A keyboard of up to 400 x 200 x 35 mm lies in this part, the body of a kiosk's sliding drawer. It runs between two ball slides whose inner faces are 454 mm apart. From its front end and underside, their tapped M4 holes are 64, 194 and 266 mm back and 14 mm up. A 3 mm steel front panel with a lock closes the front end; the lock takes up 22 mm behind it. The drawer's position in the slides must be adjustable by about 1 mm, to set the lock's play. A USB panel socket, with a 15 x 8 mm opening and M3 screws 30 mm apart, mounts at the rear. The opening it passes through leaves 58 mm above the underside. Loads are 150 N spread over it and a 200 N pull through the front panel. Hands touch its edges. 200 are needed each year, for indoor use.

Width is set by the slides at 454 mm. I make the tray 300 mm deep, so a 200 mm keyboard leaves about 98 mm for the lock's back and the USB plug.

The material is 1.5 mm DC01, laser cut and folded to a floor and three walls; the front panel is welded on as the fourth. Taken as a strip between the slides, the floor sees 150 × 454 / 8 over 300 × 1.5² / 6, or 76 MPa.

The side walls are 28 mm high and hemmed inward, so hands meet a round edge. The hem ends 19 mm up, just above the heads of the slide screws, and leaves 445 mm for the keyboard. The slide holes are slots, 6.5 x 4.5 mm, which let the fitter shift the drawer 1 mm either way. Two 2 mm pilot holes flank the middle slot. The rear wall has the socket's opening and a 4 mm hole for tying up spare lead.

CAD program (CadQuery, mm):

```python
"""Tray. Floor and three walls; the drawer front is welded on as the fourth."""

import cadquery as cq

SHEET = 1.5
RELIEF, CORNER_LAP = 2 * SHEET + 1, SHEET + 0.4  # folded corners, from the outer faces
M3_CLEAR = 3.4
M4_CLEAR = 4.5
TRAY_W, TRAY_D, TRAY_H, TRAY_Z = 454, 300, 28, 18
HEM, HEM_R = 9, SHEET / 2
TIE_HOLE, TIE_D = (105, 19), 4  # in the rear wall, to tie the keyboard's spare lead
USB_Y = -197
USB_Z = 15
USB_W = 15
USB_H = 8
USB_PITCH = 30
TRAY_SLOT = 6.5  # the slots set the shut drawer to its strike
PILOT_D, PILOT_X, PILOT_Z = 2, 7, 16  # either side of the middle screw
SLIDE_Z = 32
TRAY_SCREWS = (64, 194, 266)  # from the tray's front


def strip(plane, reach, t=SHEET):
    """Section of a bent sheet, inside radius t, from the origin up to the corner relief."""
    return (
        cq.Workplane(plane)
        .lineTo(reach - 2 * t, 0)
        .tangentArcPoint((reach, 2 * t), relative=False)
        .lineTo(reach, RELIEF)
        .lineTo(reach - t, RELIEF)
        .lineTo(reach - t, 2 * t)
        .tangentArcPoint((reach - 2 * t, t), relative=False)
        .lineTo(0, t)
        .close()
    )


curl = SHEET + HEM_R
side, top = TRAY_W / 2, TRAY_H - curl

# the end wall laps the side walls above relieved corners
rear = strip("XZ", TRAY_D).extrude(side - RELIEF, both=True).union(
    cq.Workplane("XY", origin=(TRAY_D - SHEET, 0, RELIEF))
    .box(SHEET, TRAY_W, top - RELIEF, centered=(False, True, False))
)

# the side walls are hemmed inward
hemmed = (
    cq.Workplane("YZ")
    .moveTo(side, RELIEF)
    .lineTo(side, top)
    .threePointArc((side - curl, TRAY_H), (side - 2 * curl, top))
    .lineTo(side - 2 * curl, TRAY_H - HEM)
    .lineTo(side - 2 * curl + SHEET, TRAY_H - HEM)
    .lineTo(side - 2 * curl + SHEET, top)
    .threePointArc((side - curl, TRAY_H - SHEET), (side - SHEET, top))
    .lineTo(side - SHEET, RELIEF)
    .close()
    .extrude(TRAY_D - CORNER_LAP)
)
wall = strip("YZ", side).extrude(TRAY_D - RELIEF).union(hemmed)
tray = rear.union(wall).union(wall.mirror("XZ"))

rear_plane = cq.Workplane("YZ", origin=(TRAY_D - SHEET, 0, 0))
tie = rear_plane.pushPoints([TIE_HOLE]).circle(TIE_D / 2).extrude(SHEET)
usb = (
    rear_plane.center(USB_Y, USB_Z)
    .rect(USB_W, USB_H)
    .extrude(SHEET)
    .edges("|X")
    .fillet(1)
)
usb_screws = (
    rear_plane.pushPoints([(USB_Y + s * USB_PITCH / 2, USB_Z) for s in (-1, 1)])
    .circle(M3_CLEAR / 2)
    .extrude(SHEET)
)
slots = (
    cq.Workplane("XZ")
    .pushPoints([(x, SLIDE_Z - TRAY_Z) for x in TRAY_SCREWS])
    .slot2D(TRAY_SLOT, M4_CLEAR)
    .extrude(TRAY_W, both=True)
)
pilots = (
    cq.Workplane("XZ")
    .pushPoints([(TRAY_SCREWS[1] + s * PILOT_X, PILOT_Z) for s in (-1, 1)])
    .circle(PILOT_D / 2)
    .extrude(TRAY_W, both=True)
)

result = tray.cut(tie).cut(usb).cut(usb_screws).cut(slots).cut(pilots)
```
